A toy quadcopter styled as a sports car needs a tail spoiler, 200,000 a year. Measured from the craft's middle plane (x), backwards (y) and up from the ground (z), it stands on a curved tail deck whose crown falls from z 49.5 at y 46 to z 45.0 at y 61; the deck's side edges lie at x ±16.8, z 48.6 and at x ±15.4, z 44.2 at those two stations. This surface is drawn on past the real deck, which ends at y 58.1. Behind y 53 a thumb recess, 17 mm wide at its front and 21 mm at the tail, cuts away the deck's middle down to the battery's top at z 32.3. The deck has two vertical holes of 2.16 mm at x ±11.5, y 54, open down to z 44, and the joint is glued with a line of 0.08 mm. It carries only air and handling loads, must look level from the side, and may not reach behind y 60, where the battery is gripped.

The deck falls 4 mm under the spoiler, which must look level, so its height has to grow towards the tail. A solid block would be heavy and would sink as it cools. I mould it in ABS as a shell of 1.2 mm, open below and at both ends. Its top stays near z 52, and its side walls run down to the deck.

The underside is cut to the deck's own surface, raised by the 0.08 mm glue line, so the edges meet the deck evenly. Two drafted pegs, 1.9 mm at the tip, reach down to z 44. They leave about 0.2 mm in the holes for glue and set the position without a jig.

A flap raised by 0.35 mm marks the rear of the top. The trailing edge ends at y 58.5, clear of the hand, and takes the gate. The shell bridges the thumb recess about 18 mm above the battery.

The model, in CadQuery:

```python
"""Spoiler."""

import math
import cadquery as cq

DRAFT = 1.0                      # degrees, on every face along a mould's pull
LEAN = math.tan(math.radians(DRAFT))
PLAY = 0.1                       # between mouldings that are fast to each other
SIDES = (1, -1)                  # left, right
FAR = 80                         # a cutter of this size reaches past any piece
SEAM_Z = 45.0
TAIL_Y = 58.5
SKIN_FOOT = 28
CABIN_ROWS = (                   # y, crown, then x and z of roof edge, shoulder, belt, hip and hem
    (-33, 48.6, 6, 48.0, 11, 46.5, 14.0, 44.0, 15.5, 41.0, 16.0, 31),
    (-28, 52.6, 6, 52.0, 11.5, 50.3, 15.3, 47.3, 17.0, 43.0, 17.6, 31),
    (-21, 56.6, 6.5, 55.9, 12.3, 53.7, 16.6, 49.8, 18.4, 45.0, 19.0, 31),
    (-13, 59.3, 7, 58.6, 12.8, 56.1, 17.3, 51.2, 19.0, 46.0, 19.6, 31),
    (-4, 60.5, 7, 59.9, 13, 57.3, 17.5, 51.6, 19.2, 46.3, 19.9, 31),
    (5, 60.6, 7, 60.1, 13, 57.5, 17.5, 51.8, 19.3, 46.0, 19.9, 31),
    (18, 58.9, 7, 58.4, 12.8, 56.2, 17.4, 51.0, 19.3, 44.5, 19.9, 31),
    (26, 56.8, 6.8, 56.3, 12.6, 54.3, 17.6, 52.6, 19.4, 46.0, 19.9, 31),
    (34, 54.2, 6.5, 53.7, 12.5, 52.5, 17.5, 52.8, 19.3, 46.6, 19.8, 31),
    (46, 49.5, 6, 49.2, 12, 48.6, 16.8, 48.6, 18.6, 44.2, 19.2, 31),
    (61, 45.0, 6, 44.9, 11.5, 44.7, 15.4, 44.2, 16.9, 41.0, 17.5, 31))
RELIEF = 0.35                    # height of raised panels
GLUE_LINE = 0.08
SPOILER_ROWS = (
    (39, 52.2, 7, 51.9, 12.5, 51.5, 16.0, 51.2, 17.7, 49.0, 18.3, 41),
    (50, 52.0, 7, 51.8, 12.5, 51.4, 15.8, 50.8, 17.2, 48.4, 17.8, 41),
    (61, 51.9, 7, 51.8, 12.2, 51.5, 15.0, 50.8, 16.1, 48.4, 16.6, 41))
SPOILER_PLAN = [(0, 45), (9, 44.4, 8), (14.5, 43.6, 0.5), (19, 47), (19, TAIL_Y - 3), (15, TAIL_Y, 2)]
SPOILER_WALL, SPOILER_FLAP = 1.2, [(0, 50.4), (14, 49.4), (14, TAIL_Y + 1)]
SPOILER_PEG, SPOILER_PEG_D, SPOILER_PEG_Z = (11.5, 54), 2.0, 44.0


def both(half):
    """A symmetric outline from its half at +x, which runs from front to back."""
    return [*half, *((-p[0], *p[1:]) for p in reversed(half) if p[0])]


def corner_ways(corners):
    """Each corner (x, y, radius) of an anticlockwise outline, with the directions into and out of it."""
    spots = [cq.Vector(c[0], c[1], 0) for c in corners]
    return [(p, c[2] if len(c) > 2 else 0, (p - spots[k - 1]).normalized(), (spots[(k + 1) % len(spots)] - p).normalized())
            for k, (p, c) in enumerate(zip(spots, corners))]


def inset(corners, by):
    """The outline moved inwards; its round corners keep their centres while they can."""
    moved = []
    for p, radius, a, b in corner_ways(corners):
        q = p + cq.Vector(-a.y - b.y, a.x + b.x, 0) * (by / (1 + a.dot(b)))
        moved.append((q.x, q.y, radius and max(radius - math.copysign(1, a.cross(b).z) * by, 0.2)))
    return moved


def outline(corners, z=0):
    """The closed wire of an outline at height z."""
    turns, edges = [], []
    for p, radius, a, b in corner_ways(corners):
        p, half = p + cq.Vector(0, 0, z), a.getAngle(b) / 2
        leg = radius * math.tan(half)
        turns.append((p - a * leg, p + (b - a).normalized() * (radius / math.cos(half) - radius) if radius else None, p + b * leg))
    for (start, middle, end), (following, _, _) in zip(turns, turns[1:] + turns[:1]):
        if middle is not None:
            edges.append(cq.Edge.makeThreePointArc(start, middle, end))
        if (following - end).Length > 1e-5:
            edges.append(cq.Edge.makeLine(end, following))
    return cq.Wire.assembleEdges(edges)


def tapered(corners, z0, z1, at):
    """A drafted body that narrows from z0 to z1 and has the given outline at height `at`."""
    way = math.copysign(LEAN, z1 - z0)
    wires = [outline(inset(corners, way * (z - at)), z) for z in sorted((z0, z1))]
    return cq.Workplane(obj=cq.Solid.makeLoft(wires, True))


def post(spot, d, root, tip):
    """A drafted boss or core pin, d across at its tip."""
    height = abs(tip - root)
    return cq.Workplane(obj=cq.Solid.makeCone(
        d / 2 + LEAN * height, d / 2, height, cq.Vector(*spot, root), cq.Vector(0, 0, tip - root)))


def pairs(*spots):
    return [(side * x, y) for x, y in spots for side in SIDES]


def faired(rows, places):
    """Rows at the given places of their first column, on curves that pass through the given rows and never overshoot them."""
    keys = [r[0] for r in rows]
    rates = [[(v - u) / (b[0] - a[0]) for u, v in zip(a, b)] for a, b in zip(rows, rows[1:])]
    slopes = [rates[0], *([2 * p * q / (p + q) if p * q > 0 else 0 for p, q in zip(a, b)] for a, b in zip(rates, rates[1:])), rates[-1]]
    out = []
    for place in places:
        k = min(max(sum(key <= place for key in keys) - 1, 0), len(rows) - 2)
        h = keys[k + 1] - keys[k]
        t = (place - keys[k]) / h
        out.append([(1 + 2 * t) * (1 - t) ** 2 * a + t * (1 - t) ** 2 * h * p + t * t * (3 - 2 * t) * b + t * t * (t - 1) * h * q
                    for a, b, p, q in zip(rows[k], rows[k + 1], slopes[k], slopes[k + 1])])
    return out


def spaced(first, last, count):
    return [first + (last - first) * k / (count - 1) for k in range(count)]


def spline(points):
    return cq.Edge.makeSpline(points, parameters=[float(k) for k in range(len(points))])


def skin(rows, depth=0.0, stations=22, between=2):
    """A smooth symmetric body through half sections (y, crown z, x, z, x, z, ...), sunk by depth below its outer face."""
    grid = []
    for y, crown, *rest in faired(rows, spaced(rows[0][0], rows[-1][0], stations)):
        half = list(zip(rest[::2], rest[1::2]))
        section = [(k, *p) for k, p in enumerate([*((-x, z) for x, z in reversed(half)), (0, crown), *half])]
        grid.append([cq.Vector(x, y, z) for _, x, z in faired(section, spaced(0, len(section) - 1, between * (len(section) - 1) + 1))])
    wires = []
    for i, row in enumerate(grid):
        points = []
        for j, p in enumerate(row):
            normal = (row[min(j + 1, len(row) - 1)] - row[max(j - 1, 0)]).cross(grid[min(i + 1, stations - 1)][j] - grid[max(i - 1, 0)][j]).normalized()
            flat = cq.Vector(normal.x, 0, normal.z)
            points.append(p - flat * (depth / flat.dot(flat)))
        feet = [cq.Vector(p.x, p.y, SKIN_FOOT - depth) for p in (points[-1], points[0])]
        wires.append(cq.Wire.assembleEdges(
            [spline(points), *(cq.Edge.makeLine(a, b) for a, b in zip([points[-1], *feet], [*feet, points[0]]))]))
    return cq.Workplane(obj=cq.Solid.makeLoft(wires))


def make_spoiler():
    flap = (
        cq.Workplane("XY", origin=(0, 0, SEAM_Z))
        .polyline(both(SPOILER_FLAP)).close()
        .extrude(FAR - SEAM_Z)
    )
    spoiler = (
        skin(SPOILER_ROWS, 0.0, 6)
        .union(skin(SPOILER_ROWS, -RELIEF, 6).intersect(flap))
        .cut(skin(SPOILER_ROWS, SPOILER_WALL, 6))
        .intersect(tapered(both(SPOILER_PLAN), 40, 60, at=50))
        .cut(skin(CABIN_ROWS, -GLUE_LINE))
    )
    peg_limit = skin(SPOILER_ROWS, SPOILER_WALL / 2, 6)
    for p in pairs(SPOILER_PEG):
        spoiler = spoiler.union(post(p, SPOILER_PEG_D - PLAY, 56, SPOILER_PEG_Z).intersect(peg_limit))
    return spoiler


result = make_spoiler()
```
